This cover closes the encoder behind a small servo motor and guides its lead out. Datum (mm): bracket's rear face z 0, shaft axis, X toward the lead.
- Bracket: 38 circle with ears to x ±19; gasket 0.8 thick, bore 35, wants a fifth of squeeze.
- Four M2.5 × 30 screws at radius 19, ±30° and ±150°, must enter the bracket 3.5 or more.
- Encoder to z 20: radius 16.4, behind z 7 only 16, but 17.4 within 24° of ±Y and 17.7 within 22° of ±X; wires behind to z 25.5.
- A separate front plate, 23 wide, rises rearward at 35° from x 22.3, z 0.65, and holds the lead. A crimped ring on the lead ends 3.3 behind it and must not be pushed in.
- Room: z to 35, x to 35, other sides 22. Another cap fills the lead side ahead of z 0.
- IP65, about 80 °C.
- 30,000 a year.

I mould it in flame-retardant PBT with 30 % glass, which keeps its shape at 80 °C. The walls are 1.15 mm and the end 2 mm. The hood over the lead is left open to the front, where the bonded plate closes it, so one core forms the whole inside.

Eight ribs inside the wall run on past the mouth as feet, 0.65 mm long. They land on the bracket inside the gasket's bore, and so squeeze the 0.8 mm gasket by 19 %, as long as the screws are driven gently. The feet have only 6.8 mm² between them: at 0.07 N m each screw pulls about 140 N and the feet bear 82 MPa at most, but at 0.3 N m they would bear some 350 MPa and crush. So the screws are set to 0.07 N m, and threadlocker keeps them there. Five tabs reach over the gasket with 0.2 mm of play and centre the cover. The one opposite the lead is curved where the bracket is flat, so its edges have only 0.05 mm. Paint can take that up, and the cover then sits a little further from the lead side, which the other tabs allow. The lead side has none, since the other cap stands there.

The screw heads sink 1.9 mm into the end, which leaves 3.9 mm of thread in the bracket. Two ribs in the hood stand behind the crimped ring and stop the lead from being pushed in.

The part in build123d (millimetres):

```python
"""Encoder cover. Here z = 0 is its mouth, 0.65 behind the bracket's rear face."""

from math import cos, radians, sin, sqrt, tan
from build123d import *

FRAME = 38
BODY_L = 65
FRONT_L, REAR_L = 14.5, 14
EAR_CREASE, EAR_SLOPE, EAR_R, EAR_BLEND = 14.1, 10, 2.5, 2
TIE_R, TIE_ANGLES = 19, (30, 150, 210, 330)
TIE_CLEAR = 2.8
MOULD_DRAFT = 0.6
LAM_T = 0.5
LAMS = 17
STACK_L = LAMS * LAM_T
REAR_Z = FRONT_L + STACK_L
JOINT_Z = REAR_Z + REAR_L
GRIP_L = 2.5
GRIP_PLAY = 0.1
COVER_GAP = 0.65
COVER_WALL, COVER_END, COVER_EDGE, COVER_EARS_W = 1.15, 2, 2, 38.5
HEAD_SINK, HEAD_SINK_D = 1.9, 5.4
HOOD_W, HOOD_FOOT, HOOD_REAR, HOOD_RISE, HOOD_FALL = 23, 22.3, 24, 35, 20
CHANNEL_W, HOOD_FLOOR = 14.1, 19.1  # way of the encoder lead between the ears
GROMMET_IN = 0.8
BACKSTOP_Y = 3.6
BACKSTOP_X = 21
CLIP_ANGLES, CLIP_W, CLIP_T, CLIP_OVER, CLIP_ON = (60, 120, 180, 240, 300), 4.8, 0.8, 1.6, 1.4
CLIP_R = 0.6
CLIP_PLAY, GASKET_BORE = 0.2, 35
STOP_ANGLES, STOP_AT, STOP_W = (45, 60, 120, 135, 225, 240, 300, 315), 16.55, 1  # ribs whose feet set the gasket's squeeze
HOOD_GRIP = GROMMET_IN + GRIP_L  # from the hood plate to the back of the grip ring
COVER_Z = JOINT_Z + COVER_GAP
COVER_L = BODY_L - COVER_Z
HOOD_PEAK = (HOOD_REAR - HOOD_FOOT + COVER_L * tan(radians(HOOD_FALL))) / (tan(radians(HOOD_RISE)) + tan(radians(HOOD_FALL)))
HOOD_TOP = HOOD_FOOT + HOOD_PEAK * tan(radians(HOOD_RISE))


def polar(r, angle):
    return r * cos(radians(angle)), r * sin(radians(angle))


def lean(angle, length):
    return length * tan(radians(angle))


TIES = [polar(TIE_R, a) for a in TIE_ANGLES]
UP = (Align.CENTER, Align.CENTER, Align.MIN)


def half_section(points, rounded=(), radius=0):
    """A profile of (radius, z) to revolve, with the corners of the given numbers rounded."""
    with BuildSketch(Plane.XZ) as profile:
        with BuildLine():
            Polyline(*points, close=True)
        make_face()
        if rounded:
            fillet([profile.vertices().sort_by_distance((*points[k], 0))[0] for k in rounded], radius)
    return profile.sketch


def ear_height(x):
    return sqrt((FRAME / 2) ** 2 - EAR_CREASE**2) + lean(EAR_SLOPE, EAR_CREASE - x)


def ears(width, square=False):
    """The band across the body that ends in the four ears; square leaves the corners at the outlets sharp."""
    root, tip = EAR_CREASE - 2, width / 2
    half = [(root, -ear_height(root)), (tip, -ear_height(tip)), (tip, ear_height(tip)), (root, ear_height(root))]
    with BuildSketch() as band:
        Polygon(*half, *[(-x, -y) for x, y in half], align=None)
        fillet([v for v in band.vertices() if v.X < -root - 1 or (v.X > root + 1 and not square)], EAR_R)
    return band.sketch


def hood_side(points):
    """A side view of the hood from (z, height) corners."""
    return half_section([(x, z) for z, x in points])


def cover_stops(outside):
    """The section of the ribs inside the cover, out to a radius"""
    with BuildSketch() as stops:
        for angle in STOP_ANGLES:
            with Locations(polar((STOP_AT + outside) / 2, angle)):
                Rectangle(outside - STOP_AT, STOP_W, rotation=angle)
    return stops.sketch


def cover_backstops():
    """Two ribs from the cover's end to the back of the grip ring, which keep the lead from being pushed in"""
    face = lambda z: HOOD_FOOT - (HOOD_GRIP + GRIP_PLAY) / cos(radians(HOOD_RISE)) + lean(HOOD_RISE, z)
    with BuildPart() as ribs:
        with BuildSketch():
            with Locations((BACKSTOP_X, BACKSTOP_Y), (BACKSTOP_X, -BACKSTOP_Y)):
                Rectangle(FRAME / 2, 0.8, align=(Align.MIN, Align.CENTER))
        extrude(amount=COVER_L, taper=-0.5)
        extrude(hood_side([(0, 0), (COVER_L, 0), (COVER_L, face(COVER_L)), (0, face(0))]), amount=HOOD_W, both=True, mode=Mode.INTERSECT)
    return ribs.part


def cover_room():
    """What the mould's core forms: the room for the encoder, the channel and the hood's hollow, all open to the front"""
    deep, seat = COVER_L - COVER_END, COVER_L - HEAD_SINK
    roof = lambda z: HOOD_REAR - COVER_WALL / cos(radians(HOOD_FALL)) + lean(HOOD_FALL, COVER_L - z)
    with BuildPart() as hood:
        with BuildSketch():
            with Locations((HOOD_FLOOR, 0)):
                RectangleRounded(FRAME / 2, HOOD_W - 2 * COVER_WALL, 0.6, align=(Align.MIN, Align.CENTER))
        extrude(amount=deep, taper=MOULD_DRAFT)
        extrude(hood_side([(0, 0), (deep, 0), (deep, roof(deep)), (0, roof(0))]), amount=HOOD_W, both=True, mode=Mode.INTERSECT)
    with BuildPart() as room:
        with BuildSketch():
            Circle(FRAME / 2 - COVER_WALL)
            with Locations(*TIES):
                Circle(EAR_R, mode=Mode.SUBTRACT)
            with Locations((HOOD_FLOOR + 1, 0)):
                Rectangle(8, CHANNEL_W, align=(Align.MAX, Align.CENTER))
            add(cover_stops(FRAME / 2), mode=Mode.SUBTRACT)
        extrude(amount=deep, taper=MOULD_DRAFT)
        with BuildSketch():
            with Locations((COVER_WALL - COVER_EARS_W / 2, 0)):
                Rectangle(5, CHANNEL_W - 0.5, align=(Align.MIN, Align.CENTER))
        extrude(amount=seat - COVER_WALL, taper=MOULD_DRAFT)
        add(hood.part)
        add(cover_backstops(), mode=Mode.SUBTRACT)
        # Pads under the screw heads
        with Locations(Plane.XY.offset(seat - 1.2)):
            with Locations(*TIES):
                Cylinder(HEAD_SINK_D / 2 + 1.1, 3, align=UP, mode=Mode.SUBTRACT)
    return room.part


def cover_clips():
    """Five tabs that reach over the gasket and centre the cover on the rear bracket."""
    outside = FRAME / 2 + CLIP_PLAY + CLIP_T
    with BuildPart() as clips:
        for angle in CLIP_ANGLES:
            with BuildSketch(Plane.YZ.rotated((0, 0, angle))):
                with Locations((0, -CLIP_OVER)):
                    RectangleRounded(CLIP_W, CLIP_OVER + CLIP_ON, CLIP_R, align=(Align.CENTER, Align.MIN))
            extrude(amount=FRAME)
        revolve(half_section([(outside - CLIP_T, -CLIP_OVER - 1), (outside, -CLIP_OVER - 1), (outside, CLIP_ON + 1), (FRAME / 2 - 0.5, CLIP_ON + 1), (FRAME / 2 - 0.5, 0), (outside - CLIP_T, 0)]),
                Axis.Z, mode=Mode.INTERSECT)
    return clips.part


def cover_pins():
    """The tapered holes for the cover screws."""
    long = COVER_L - HEAD_SINK
    with BuildPart() as pins:
        with Locations(*TIES):
            Cone(TIE_CLEAR / 2 + lean(MOULD_DRAFT, long), TIE_CLEAR / 2, long, align=UP)
    return pins.part


seat, end_r = COVER_L - HEAD_SINK, FRAME / 2 - lean(MOULD_DRAFT, COVER_L)
with BuildPart() as hood:
    with BuildSketch():
        with Locations((EAR_CREASE, 0)):
            Rectangle(FRAME / 2, HOOD_W, align=(Align.MIN, Align.CENTER))
    extrude(amount=COVER_L, taper=MOULD_DRAFT)
    extrude(hood_side([(0, 0), (COVER_L, 0), (COVER_L, HOOD_REAR), (0, HOOD_REAR + lean(HOOD_FALL, COVER_L))]), amount=HOOD_W, both=True, mode=Mode.INTERSECT)
    fillet([e for e in hood.edges() if abs(e.center().Z - COVER_L) < 0.01 and e.center().X > HOOD_REAR - 0.01], 1.2)
    extrude(hood_side([(0, HOOD_FOOT), (2 * HOOD_PEAK, 2 * HOOD_TOP - HOOD_FOOT), (0, FRAME)]), amount=HOOD_W, both=True, mode=Mode.SUBTRACT)
with BuildPart() as cover:
    revolve(half_section([(0, 0), (FRAME / 2, 0), (end_r, COVER_L), (0, COVER_L)], (2,), COVER_EDGE), Axis.Z)
    extrude(ears(COVER_EARS_W, square=True), amount=seat, taper=MOULD_DRAFT)
    add(hood.part)
    fillet([e for e in cover.edges() if e.length > seat / 2 and abs(abs(e.center().X) - EAR_CREASE) < 0.5 and abs(e.center().Y) > HOOD_W / 2 + 0.5], EAR_BLEND)
    with BuildSketch(Plane.XY.offset(seat)):
        for x, y in TIES:
            SlotCenterPoint((x, y * 1.3), (x, y), HEAD_SINK_D)
    extrude(amount=HEAD_SINK, mode=Mode.SUBTRACT)
    add(cover_room(), mode=Mode.SUBTRACT)
    add(cover_clips())
    extrude(cover_stops(GASKET_BORE / 2 - 0.1), amount=-COVER_GAP)
    add(cover_pins(), mode=Mode.SUBTRACT)

result = cover.part
```
